A mixer's dough hook, beater or whip hangs on this shaft, which spins at up to 445 rpm, passes 7 Nm and bears a 100 N push from below. From the underside of its lower bearing, measured upward, two 15 × 28 × 7 bearings sit at 0 and 18 mm, and a planet gear with a 12 mm bore and a keyway for a 4 × 4 × 12 key stands on the upper one from 25 to 40 mm. Downward, a 15 mm lip seal runs at 2 to 7 mm, and the tool's socket, with a 15 mm bore from 12 to 46.5 mm, hooks on a 6 mm cross pin at 22 mm and must rise 3 mm to come off. The lower end meets food and washing-up water; 4,000 are required yearly.

Food at one end and bearing seats at the other point to a hardenable stainless steel, so I turn the shaft from grade 420 bar.

An 18 mm collar, 11 mm long, keeps the bearings apart and takes the tool's thrust both ways. Seal and lower bearing share the 15 mm diameter. Below the seal it drops to 14.94, so that sockets slide on easily.

The end lies 43 mm below the datum. That leaves 3.5 mm to the socket's floor, enough for its 3 mm rise. The 6 mm hole for the pin goes right through.

At the top, the upper bearing's seat stops 0.2 mm short of the bearing's face, so the gear rests on the inner ring and not on the shaft. The gear's seat is 11.98 mm with a keyseat 2.5 mm deep. Even a round core of 9.5 mm would carry 7 Nm at 42 MPa. A circlip groove just above the gear holds it down.

The part in FreeCAD (millimetres):

```python
"""Tool shaft, upright, with its lower end at z = 0; the underside of the lower bearing, the brief's datum, is at z = 43.

The heights in the constants are the mixer's own, where the shaft's lower end is at TOOL_Z.
"""

import FreeCAD as App
import Part
from FreeCAD import Vector

UNDER_Z = 297
GEAR_W = 10
RING_TOP = UNDER_Z + GEAR_W
TOOL_BEARINGS = (267, 285)
TOOL_Z = 224
BAYONET_Z = 245


def stepped(steps, edge=0.5):
    """The half section of a shaft from z = 0, given as (diameter, up to z), with its ends chamfered."""
    points = [p for (_, z0), (d, z1) in zip([(0, 0)] + steps, steps) for p in ((d / 2, z0), (d / 2, z1))]
    (r0, _), (r1, top) = points[0], points[-1]
    return [(0, 0), (r0 - edge, 0), (r0, edge), *points[1:-1], (r1, top - edge), (r1 - edge, top), (0, top)]


PLANET_KEY = (4, 12, 12, 299.5, 2.5)  # width, length, shaft diameter, middle z, depth in the shaft


def above(z0, steps):
    return [(d, round(z - z0, 2)) for d, z in steps]


TOOL_SHAFT = stepped(above(TOOL_Z, [(14.94, 259), (15, TOOL_BEARINGS[0] + 7), (18, TOOL_BEARINGS[1]), (15, 291.8), (11.98, RING_TOP), (11.5, 308.1), (11.98, 309.6)]))
TOOL_HOLE = 6  # reamed, right through the shaft


def make_key(key):
    width, length, shaft, z, depth = key
    x = shaft / 2 - depth
    r = width / 2
    bottom = z - TOOL_Z - length / 2
    top = z - TOOL_Z + length / 2
    p1 = Vector(x, r, bottom + r)
    p2 = Vector(x, r, top - r)
    p3 = Vector(x, -r, top - r)
    p4 = Vector(x, -r, bottom + r)
    outline = Part.Wire([
        Part.LineSegment(p1, p2).toShape(),
        Part.Arc(p2, Vector(x, 0, top), p3).toShape(),
        Part.LineSegment(p3, p4).toShape(),
        Part.Arc(p4, Vector(x, 0, bottom), p1).toShape(),
    ])
    return Part.Face(outline).extrude(Vector(width, 0, 0))


bayonet_hole = Part.makeCylinder(TOOL_HOLE / 2, 20, Vector(0, -10, BAYONET_Z - TOOL_Z), Vector(0, 1, 0))

section = [Vector(x, 0, z) for x, z in TOOL_SHAFT]
shaft = Part.Face(Part.makePolygon(section + section[:1])).revolve(Vector(0, 0, 0), Vector(0, 0, 1), 360)

result = shaft.cut(bayonet_hole).cut(make_key(PLANET_KEY))
Part.show(result)
```
